Two of these sit under the roof of a drone's battery box and keep the pack from lifting or rattling. Datum: centre of the roof's underside, x to the side, y aft.

- The pack weighs 930 g and is 68 mm wide, with edges rounded to 2 mm. It slides in from the front, its top 4 mm below the roof.
- Together the two should press on it with about 25 N, yet let it slide in by hand without catching.
- A slide tape, 0.25 mm thick, will cover the face that touches the pack.
- The roof is open within x = ±22 along part of its length. Screw heads stand at (±26, ±73).
- Pack sizes vary a little.
- 60 a year.

A pack that varies in size needs a spring with a long, soft stroke, which sponge gives for very little money. With the tape on, 3.75 mm of height is left. The pad is 4.75 mm high, so the pack squeezes it by 1 mm, about a fifth.

The flat part is 80 mm long and 10 wide. Two pads press on 1,600 mm², so 25 N asks for 16 kPa, which suits a soft grade.

At the front the pad is only 2 mm high and rises over a 20 mm ramp, so the pack's rounded edge slips under it and does not push it off the roof. The whole strip is 100 mm long and fits between the screw heads and beside the roof's opening.

Its side profile is laser cut from 10 mm sheet. The ramp then comes with the outline, and the sheet's thickness is the pad's width.

CAD program (CadQuery, mm):

```python
"""Roof pad. Soft sponge, with a ramp that leads the pack under it. It is drawn unsqueezed: y = 0 is its face on the roof, x = 0 the roof's centre, and z runs across its width."""

import cadquery as cq

BOX_H = 56
PACK_H = 44
PACK_LIFT = 8
PAD_W, PAD_NOSE, TAPE_T = 10, 1, 0.25  # the pack slides between four foam rails, each faced with hard polyester tape
ROOF_PAD_FROM = -40
ROOF_PAD_TO = 60
ROOF_PAD_RAMP = 20
ROOF_PAD_SQUEEZE = 1  # holds the pack down with some 25 N; at a friction of 0.3 it slides with 18 N
ROOF_PAD_H = BOX_H - PACK_LIFT - PACK_H - TAPE_T + ROOF_PAD_SQUEEZE


def strip(*side):
    """A rail or its tape, from the corners of its side: x runs aft, y up."""
    return cq.Workplane("XY").polyline(side).close().extrude(PAD_W)


ROOF_SLIDE = [(ROOF_PAD_FROM, -ROOF_PAD_SQUEEZE - PAD_NOSE), (ROOF_PAD_FROM + ROOF_PAD_RAMP, -ROOF_PAD_H), (ROOF_PAD_TO, -ROOF_PAD_H)]

result = strip(*ROOF_SLIDE, (ROOF_PAD_TO, 0), (ROOF_PAD_FROM, 0))
```
